Each of the four hand valves on a chemical header needs a cover (160 a year) that holds down the diaphragm's clamp ring, keeps a travelling nut from turning and takes the spindle's thrust. Measured forward from the valve body's face, the 57.9 mm clamp ring ends at 12 mm and has a leak groove centred at 8 mm; the nut, 21.8 mm square with 5.5 mm corner radii, must stop with its front at 23 mm; a 19 mm thrust washer bears at 27 mm round an 11.9 mm shaft, and the handle begins at 31.1 mm. Four M4 screws pass 28 mm beside and 17 mm above and below the axis, a knob limits the room to 36 mm below it, thrust is 500 N at the usual 1.4 N m and about 1,800 N at a strong hand's 5 N m, and leaks must drip out downward into air with acid vapour.

Thrust, guiding and clamping all meet in this cover, so I mill it from one PVDF block, which stands acid vapour uncoated. A 58 mm recess, 12 mm deep, centres the clamp ring and presses on it.

Next comes a 22 mm square guide with 0.2 mm of play. It ends at 23 mm, where a 20 mm round bore takes over. The nut's square is wider than that bore, so it stops there. The bore lets the thrust washer in from behind.

The front wall over the washer is 4 mm thick. At 1,800 N, acting 2.2 mm inside the bore's edge, it bends with 1,800 × 2.2 × 6 / (π × 20 × 4²) = 24 MPa, about half of PVDF's yield stress.

The 66 mm width leaves 2.75 mm outside the 4.5 mm screw holes. A 3 mm vent leads from the ring's groove straight down, so the dry side breathes and a split diaphragm shows.

The model, in CadQuery:

```python
"""Bonnet, the cover of a hand valve: z runs forward, with the valve body's face at z = 29, y points up, and the spindle's axis is x = y = 0."""

import cadquery as cq

CLEARANCE = {3: 3.4, 4: 4.5, 5: 5.5, 6: 6.6}  # ISO 273 holes, by the screw's thread
BODY_FACE = 29
LEAK_WAY_Z = 37
CORNER_R = 5.5  # inside corners of bodies and bonnets
BODY_W = 66
SPINE_W = 44
SPINE_TOP = 31
SHOULDER_TOP = 22
BONNET_BOTTOM, BONNET_TOP, BONNET_R, BONNET_CHAMFER = -34, 60, 3, 0.5
TIE_X, TIE_Y = 28, 17  # white screws from the front, tightened to 0.7 N m
TIE_BOLTS = [(x, y) for y in (TIE_Y, -TIE_Y) for x in (-TIE_X, TIE_X)]
CLAMP_D = 58
CLAMP_TOP = 41
VENT_D = 3  # the dry side breathes, and a split diaphragm shows
GUIDE_AF, GUIDE_R, GUIDE_TOP = 22, 5.5, 52  # square guide of the travelling nut
SPINDLE_D = 12
THRUST_D = 19
THRUST_BORE = 20
THRUST_Z = 55
THRUST_WASHER = (12.2, THRUST_D, 1)  # PTFE; with it and PFPE grease on the thread, 1.3 N m shuts the valve against 6 bar
THRUST_FACE_Z = THRUST_Z + THRUST_WASHER[2]


def bonnet_room(underside):
    """Seat of the clamp ring, square guide, thrust face, spindle bearing, screw holes, and the vent that ends at y = underside."""
    room = (
        cq.Workplane("XZ")
        .polyline([(0, BODY_FACE), (CLAMP_D / 2, BODY_FACE), (CLAMP_D / 2, CLAMP_TOP), (THRUST_BORE / 2, CLAMP_TOP),
                   (THRUST_BORE / 2, THRUST_FACE_Z), (SPINDLE_D / 2, THRUST_FACE_Z), (SPINDLE_D / 2, BONNET_TOP), (0, BONNET_TOP)])
        .close()
        .revolve(360, (0, 0), (0, 1))
    )
    guide = (
        cq.Workplane("XY", origin=(0, 0, CLAMP_TOP))
        .rect(GUIDE_AF, GUIDE_AF)
        .extrude(GUIDE_TOP - CLAMP_TOP)
        .edges("|Z")
        .fillet(GUIDE_R)
    )
    vent = cq.Workplane("XZ", origin=(0, 0, LEAK_WAY_Z)).circle(VENT_D / 2).extrude(-underside)
    screw_holes = (
        cq.Workplane("XY", origin=(0, 0, BODY_FACE))
        .pushPoints(TIE_BOLTS)
        .circle(CLEARANCE[4] / 2)
        .extrude(BONNET_TOP - BODY_FACE)
    )
    return room.union(guide).union(vent).union(screw_holes)


bonnet = (
    cq.Workplane("XY", origin=(0, 0, BODY_FACE))
    .polyline([(-BODY_W / 2, BONNET_BOTTOM), (BODY_W / 2, BONNET_BOTTOM), (BODY_W / 2, SHOULDER_TOP), (SPINE_W / 2, SHOULDER_TOP),
               (SPINE_W / 2, SPINE_TOP), (-SPINE_W / 2, SPINE_TOP), (-SPINE_W / 2, SHOULDER_TOP), (-BODY_W / 2, SHOULDER_TOP)])
    .close()
    .extrude(BONNET_TOP - BODY_FACE)
    .edges("|Z and (not (<X or >X or >Y))")
    .fillet(CORNER_R)
    .edges("|Z and (<X or >X or >Y)")
    .fillet(BONNET_R)
    .faces(">Z")
    .edges()
    .chamfer(BONNET_CHAMFER)
    .cut(bonnet_room(BONNET_BOTTOM))
)

result = bonnet
```
